- Keeps a lift-out spray tank down in its frame; opened and shut by a gloved hand, no tools.
- Datum: its pivot on the flat underside of a beam. An M5 screw holds an 8 mm steel bush, 6 mm long, with a 2 mm rubber washer under the catch for drag.
- The beam's inner face is 11 mm from the pivot toward the tank, its outer face 14 mm the other way.
- The tank's lower body comes to 21 mm from the pivot. A groove above it, from 5.5 mm below the beam's underside to 2 mm above, goes in to 37 mm from the pivot. The groove's lower edge is rounded by 8 mm.
- Open, nothing may stand in the tank's way.
- Load: 88 N upward from the tank when the machine drops.
- Pesticide and fertiliser. 6,000 a year.

A quarter-turn button needs few parts and works by feel. I mould it in PA6-GF30, which is stiff and doesn't corrode.

The plate is 4.2 mm thick. That leaves 1.3 mm over the groove's lower edge and 1.8 mm on the bush, so the 2 mm rubber washer is squeezed and the catch stays where it is put. Its nose reaches 35 mm, past the tank's rounded edge and 2 mm short of the groove's floor.

The tank pushes the nose up against the beam, so the plate bends at the beam's edge: 88 N × 21 mm on 28 by 4.2 mm gives about 22 MPa.

A lug stands up beside the beam's inner face, 14 mm from the pivot in both directions. It meets that face at both ends of the quarter turn, so no separate stop is needed. The grip lies along the beam when shut and sticks out 28 mm when open, so an open catch is seen. A rib under it gives a glove something to push.

The model, in build123d:

```python
"""Tank catch. A turn-button under a beam, whose face lies on z = 0. Shut, its nose lies in the tank's groove."""

import math
from build123d import *

DRAFT = 1
BUSH_D = 8
BEAM_Y = 112.5
BEAM_W = 25
CATCH_Y = 111
CATCH_T = 4.2
CATCH_R = 10
CATCH_NOSE = 35
CATCH_GRIP = 42
CATCH_LUG = 6


def tan(degrees):
    return math.tan(math.radians(degrees))


def facet(point, normal):
    return Vector(point), Vector(normal).normalized()


def sides(outline, z, lean):
    """Walls on a convex outline at height z, which lean inward below it by lean degrees (above it, if negative)."""
    pairs = list(zip(outline, outline[1:] + outline[:1]))
    hand = math.copysign(1, sum(a[0] * b[1] - a[1] * b[0] for a, b in pairs))
    return [facet((*a, z), (hand * (b[1] - a[1]), hand * (a[0] - b[0]), -math.dist(a, b) * tan(lean))) for a, b in pairs]


def above(z):
    return [facet((0, 0, z), (0, 0, -1))]


def below(z):
    return [facet((0, 0, z), (0, 0, 1))]


def cell(facets, inset=0, edge=0):
    """The convex solid inside these facets, drawn in by inset, its edges rounded."""
    solid = Solid.make_box(2000, 2000, 2000, Plane((-1000, -1000, -900)))
    for point, normal in facets:
        solid = solid.split(Plane(point - normal * (edge or inset), z_dir=normal), Keep.BOTTOM)
    return solid.offset_3d([], edge - inset, kind=Kind.ARC) if edge else solid


def block(outline, root, tip, draft=DRAFT):
    """A drafted prism on a convex outline, which narrows from its root to its tip."""
    return cell(sides(outline, root, math.copysign(draft, root - tip)) + above(min(root, tip)) + below(max(root, tip)))


def rib(a, b, root, tip, thick, draft=0.5):
    """A straight rib from a to b, of that thickness at its root."""
    nx, ny = ((a[1] - b[1]) / math.dist(a, b) * thick / 2, (b[0] - a[0]) / math.dist(a, b) * thick / 2)
    return block([(a[0] + nx, a[1] + ny), (b[0] + nx, b[1] + ny), (b[0] - nx, b[1] - ny), (a[0] - nx, a[1] - ny)], root, tip, draft)


def pin(at, root, tip, d, draft=0):
    """An upright boss or hole, d across at its tip and wider toward its root."""
    plane, high = Plane((*at, root), z_dir=(0, 0, tip - root)), abs(tip - root)
    return Solid.make_cone(d / 2 + high * tan(draft), d / 2, high, plane) if draft else Solid.make_cylinder(d / 2, high, plane)


def cut(*solids):
    add(list(solids), mode=Mode.SUBTRACT)


CATCH_STOP = CATCH_Y - BEAM_Y + BEAM_W / 2 + CATCH_LUG / 2  # its lug meets the beam's inner face at both ends of a quarter turn


def catch_lug():
    return pin((-CATCH_STOP, -CATCH_STOP), 0, 5, CATCH_LUG - 0.2, DRAFT)


with BuildPart() as p:
    with BuildSketch():
        with Locations((0, CATCH_R - CATCH_NOSE)):
            Circle(CATCH_R)
        with Locations((-CATCH_STOP, -CATCH_STOP)):
            Circle(CATCH_LUG / 2 + 0.5)
        Circle(CATCH_R)
        Polygon((0, CATCH_R), (-CATCH_R + 1, 4), (-CATCH_STOP - 3, 1.5 - CATCH_STOP), (-CATCH_STOP - 2, -CATCH_STOP - 2.5), (-6, 2 - CATCH_NOSE),
                (CATCH_R, CATCH_R - CATCH_NOSE), (CATCH_R + 2, -CATCH_R + 1), (CATCH_GRIP, -CATCH_R + 1), (CATCH_GRIP, 2), align=None)
    extrude(amount=-CATCH_T, taper=DRAFT)
    add([catch_lug(), rib((CATCH_GRIP - 20, -6), (CATCH_GRIP - 1, -6), -1, -CATCH_T - 10, 3, DRAFT)])
    cut(pin((0, 0), 0, -CATCH_T, BUSH_D + 0.3))

result = p.part
```
